This piece joins the front end of a pedal link to the lower end of a handle lever in an elliptical trainer, and lets them pivot on each other. The link is a round steel tube, 35 x 4 mm, that ends 32 mm from the pivot axis and points at it; the lever's pivot sleeve with its bushes is 46 mm long, the lever's 32 mm tube ends close by, its corners sweeping a 24 mm radius about the axis, and the pivot is a shoulder screw with a 10 mm shoulder, 50 mm long, an M8 thread and a nut. It passes up to 610 N, reversing at each stride, and 4,000 are required a year.

The pivot should be held on both sides, so the part is a U folded from 3 mm S235, with its web welded to the link's end. The web's inner face is 29 mm from the axis, which clears the lever's 24 mm sweep by 5 mm. The web is 52.5 x 38 mm, larger than the 35 mm tube, so the weld can run all round.

Inside, the flanges are 46.5 mm apart: 0.5 mm of play for the sleeve. Their holes differ on purpose. One is 10.2 mm and takes the screw's shoulder; the other is 8.4 mm and passes only the thread. The shoulder seats against the inside of that second flange, so the nut tightens on one flange alone and can't close the fork on the bushes.

The blank is laser-cut and folded. Both holes are drilled in line afterwards, as folding would shift holes cut in the flat.

CAD program (CadQuery, mm):

```python
"""Fork."""

import cadquery as cq

SIDES = -1, 1
FORK = (52.5, 32, 3)
FORK_HOLES = (8.4, 10.2)


def channel(width, t, start, end, flange):
    """A folded U: the web lies on z = 0 from start to end, and the flanges rise to the outline (x, z)."""
    outer = (
        cq.Workplane("XZ")
        .polyline([(start, 0), (end, 0), *flange])
        .close()
        .extrude(width / 2, both=True)
        .faces("<Z")
        .edges("|X")
        .fillet(2.5 * t)
    )
    inner = (
        cq.Workplane("YZ", origin=(start - 1, 0, 0))
        .center(0, t + 100)
        .rect(width - 2 * t, 200)
        .extrude(end - start + 2)
        .faces("<Z")
        .edges("|X")
        .fillet(1.5 * t)
    )
    return outer.cut(inner)


width, reach, t = FORK
result = channel(width, t, -19, 19, [(19, reach), (9, reach + 14), (-9, reach + 14), (-19, reach)])
for s, d in zip(SIDES, FORK_HOLES):
    result = result.cut(
        cq.Workplane("XZ", origin=(0, 0, reach)).circle(d / 2).extrude(-s * width)
    )
```
